This pushrod takes the motion of a wiper crank to the far pivot of a van's windscreen. Distances are from the centre of the crank's ball, and heights from the plane through that ball.

- At 0: a plastic socket for a 14 mm ball, moulded through the rod, with about 3 mm of plastic round the ball. It must neither turn nor shrink loose.
- At 636 and 729 mm: two bronze bushes in 11 mm holes, one flanged on the front face and one on the rear. The flanges are 14 mm across and need flat seats. The rod's mid-plane there is at height 0.
- Worst load: 1,330 N of push along the rod.
- The motor shaft's tip passes under the rod 50 mm from the ball, at height -6; keep 3 mm clear of it.
- Pressed parts may be 800 mm long at most.
- Splash and salt; 50,000 a year.

The rod is a strut, so stiffness comes first. A flat strip 28 × 2.5 mm buckles over 636 mm at 187 N. The same S355 strip, pressed into a channel about 17 mm wide and 13 mm deep, has roughly 1,000 mm⁴ and should stand over 4 kN.

The channel cannot start at the crank. Its edges hang to -4.5 mm and would pass the shaft's tip at 1.5 mm. From 39 to 86 mm the rod is therefore a shallow ridge, whose edges stay 3.3 mm clear.

The crank end is flat, with a 20 mm hole and four 3 mm keyholes round it. The plastic shrinks tight into these, and they stop it turning. At the far end the section opens into a tray with a flat 14 mm wide for the bush flanges. The bush seats are reamed after forming.

The rod is 764 mm long, so it fits the press. It is zinc plated before moulding.

The model, in FreeCAD:

```python
"""Long rod."""

from math import cos, radians, sin

import FreeCAD as App
import Part
from FreeCAD import Vector


def polar(length, angle):
    return (length * cos(radians(angle)), length * sin(radians(angle)))


INNER_BALL_D = 14
EYE_WALL, KEY_D, KEY_OUT, KEY_ANGLE = 3, 3, 0.5, 25  # four keyholes in each rod eye anchor its socket
ROD_T = 2.5
LONG_ROD = 729
LONG_ROD_W = 28
PIN_PITCH = 93
LONG_HEEL = 22
LONG_TIP = 13
MARK_D = 3
LONG_MARK = 18
LONG_FLAT, LONG_RIDGE, LONG_CHANNEL, LONG_TRAY = (0.5, 8, 0), (0.5, 3, 22), (0.5, 7.6, 80), (7, 6.2, 70)
LONG_ROWS = [(-LONG_HEEL - 2, 0, LONG_FLAT), (21, 0, LONG_FLAT), (39, 3.5, LONG_RIDGE), (86, 3.5, LONG_RIDGE), (110, 7, LONG_CHANNEL),
             (LONG_ROD - PIN_PITCH - 32, 7, LONG_CHANNEL), (LONG_ROD - PIN_PITCH - 8, 0, LONG_TRAY), (LONG_ROD + LONG_TIP + 2, 0, LONG_TRAY)]
LONG_LEGS = (-4.5, -4.5)
LINK_BUSH_D = 11


def rod_section(x, leg, height, web, bend, angle):
    """A channel that opens toward -z; a flat strip if the angle is 0."""
    turn, halves = radians(angle), []
    for side in (ROD_T / 2, -ROD_T / 2):
        def along(share):
            a = turn * share
            run, drop = (bend * sin(a) / turn, bend * (1 - cos(a)) / turn) if turn else (bend * share, 0)
            return Vector(x, web + run + side * sin(a), height - drop + side * cos(a))
        half = [along(0), along(0.5), along(1), along(1) + Vector(0, cos(turn), -sin(turn)) * leg]
        halves.append([Vector(p.x, -p.y, p.z) for p in half[::-1]] + half)
    edges = []
    for p, following in ((halves[0], halves[1][-1]), (halves[1][::-1], halves[0][0])):
        bends = [Part.Arc(*p[k:k + 3]).toShape() if turn else Part.makeLine(p[k], p[k + 2]) for k in (1, 4)]
        edges += [Part.makeLine(p[0], p[1]), bends[0], Part.makeLine(p[3], p[4]), bends[1],
                  Part.makeLine(p[6], p[7]), Part.makeLine(p[7], following)]
    return Part.Wire(edges)


def rod_strip(rows, leg):
    """The formed strip before it is trimmed; each change of section eases in and out."""
    spans = []
    for (x0, z0, first), (x1, z1, second) in zip(rows, rows[1:]):
        sections = []
        for share in (0, 1) if first == second else (0, 0.2, 0.4, 0.6, 0.8, 1):
            ease = share * share * (3 - 2 * share)
            sections.append(rod_section(x0 + (x1 - x0) * share, leg, *(a + (b - a) * ease for a, b in zip((z0, *first), (z1, *second)))))
        spans.append(Part.makeLoft(sections, True, first == second, False, 8))
    strip = spans[0]
    for span in spans[1:]:
        strip = strip.fuse(span)
    return strip


def rod_eye(ball_d, x=0):
    """The socket shrinks tight into the keyholes, which hold its cheeks out against the eye and stop it turning."""
    keys = [polar(ball_d / 2 + EYE_WALL + KEY_OUT, end + side * KEY_ANGLE) for end in (0, 180) for side in (1, -1)]
    eye = Part.makeCylinder(ball_d / 2 + EYE_WALL, 2 * LONG_ROD_W, Vector(x, 0, -LONG_ROD_W))
    return eye.multiFuse([Part.makeCylinder(KEY_D / 2, 2 * LONG_ROD_W, Vector(x + kx, ky, -LONG_ROD_W)) for kx, ky in keys])


LONG_ROD_EYES, LONG_ROD_HOLES = [(INNER_BALL_D, 0)], [(LONG_MARK, MARK_D), (LONG_ROD - PIN_PITCH, LINK_BUSH_D), (LONG_ROD, LINK_BUSH_D)]
rows = LONG_ROWS
start = -LONG_HEEL
end = LONG_ROD + LONG_TIP
width = LONG_ROD_W
end_r = 17
legs = LONG_LEGS
eyes = LONG_ROD_EYES
holes = LONG_ROD_HOLES

trim_points = [(start - 1, legs[0]), (end + 1, legs[1]), (end + 1, width), (start - 1, width), (start - 1, legs[0])]
trim = Part.Face(Part.makePolygon([Vector(x, -width / 2, z) for x, z in trim_points])).extrude(Vector(0, width, 0))

x0, x1 = start + end_r, end - end_r
outline = Part.Face(Part.Wire([
    Part.makeLine(Vector(x0, -end_r, -width), Vector(x1, -end_r, -width)),
    Part.Arc(Vector(x1, -end_r, -width), Vector(end, 0, -width), Vector(x1, end_r, -width)).toShape(),
    Part.makeLine(Vector(x1, end_r, -width), Vector(x0, end_r, -width)),
    Part.Arc(Vector(x0, end_r, -width), Vector(start, 0, -width), Vector(x0, -end_r, -width)).toShape(),
])).extrude(Vector(0, 0, 2 * width))

rod = rod_strip(rows, width * 0.7).common(trim).common(outline).removeSplitter()
for eye in eyes:
    rod = rod.cut(rod_eye(*eye))
for x, d in holes:
    rod = rod.cut(Part.makeCylinder(d / 2, 2 * width, Vector(x, 0, -width)))

result = rod
Part.show(result)
```
